Each end of a glass lifter's suction frame has a bar that carries two vacuum cups, one near each of its ends. Measure from the bar's middle.

The cups' stems run square to the pane, at ±266, in guides 24 mm in diameter and 40 long. The frame holds the bar in two square sleeves, 42 mm clear inside and 70 long, centred at ±122. Two M8 screws per sleeve, 20 either side of its centre, come in from the frame's outer end, square to the stems. They must both clamp the bar and stop it from sliding.

The bar goes in endwise with its guides already on. If one vacuum circuit fails, a cup may carry 1.3 kN, square to the bar. The frame is lifted with every pane, so keep it light. Two per machine, 400 a year.

To pass through a 42 mm sleeve with the guides fitted, the bar must be a 40 mm square and the 40 mm guides must end flush with it. Square tube does this at low mass: 40 × 40 × 3 in S355, sawn to 750 mm.

Beyond the sleeve the cup stands 266 − 157 = 109 mm out. That gives 1,300 × 109 = 142 N·m, or about 30 MPa in this section.

At ±266 a 24.3 mm hole goes through both walls, so each guide can be welded front and back. It lies where the bending has run out. Both welds are ground flush before coating: the sleeve leaves only (42 − 40) / 2 = 1 mm a side, and a raised bead would jam in it.

For the screws, four 9 mm holes pierce the outer wall only. Each screw passes that wall, which pegs the bar, and presses on the inside of the far wall, which clamps it against the sleeve. The bar is powder coated after welding.

CAD program (CadQuery, mm):

```python
"""Cross bar. The clamp screws pass its outer wall, which pegs it, and press its inner wall against the sleeve.

z runs along the bar from one end, so its middle lies at z = 375; x runs along the stems, and y points to the frame's outer end.
"""

import cadquery as cq

SLIP = 0.3  # play of a boss or tube in the cut hole that it is welded into
CLEAR = {3: 3.2, 4: 4.5, 5: 5.5, 6: 6.6, 8: 9, 10: 11, 12: 13}
BAR, BAR_WALL = 40, 3  # square tube: outside and wall
RAIL_Z = 122
FRAME_BAR_L = 750
CLAMP_SCREWS = (-20, 20)
CUP_Z = 266
GUIDE_D = 24


def block(length, width, height, corner):
    """A block that stands on the origin, with rounded upright edges."""
    return cq.Workplane("XY").rect(length, width).extrude(height).edges("|Z").fillet(corner)


def box_tube(w, h, wall, length):
    """A length of cold-formed hollow section (EN 10219) along z."""
    return block(w, h, length, corner=2 * wall).cut(block(w - 2 * wall, h - 2 * wall, length, corner=wall))


def cup_bar(length, stems):
    holes = (
        cq.Workplane("YZ")
        .pushPoints([(0, z) for z in stems])
        .circle((GUIDE_D + SLIP) / 2)
        .extrude(BAR / 2, both=True)
    )
    return box_tube(BAR, BAR, BAR_WALL, length).cut(holes)


part = cup_bar(FRAME_BAR_L, [FRAME_BAR_L / 2 + z for z in (-CUP_Z, CUP_Z)])
screw_holes = (
    cq.Workplane("XZ", origin=(0, BAR / 2, 0))
    .pushPoints([(0, FRAME_BAR_L / 2 + s * RAIL_Z + z) for s in (1, -1) for z in CLAMP_SCREWS])
    .circle(CLEAR[8] / 2)
    .extrude(BAR_WALL)
)

result = part.cut(screw_holes)
```
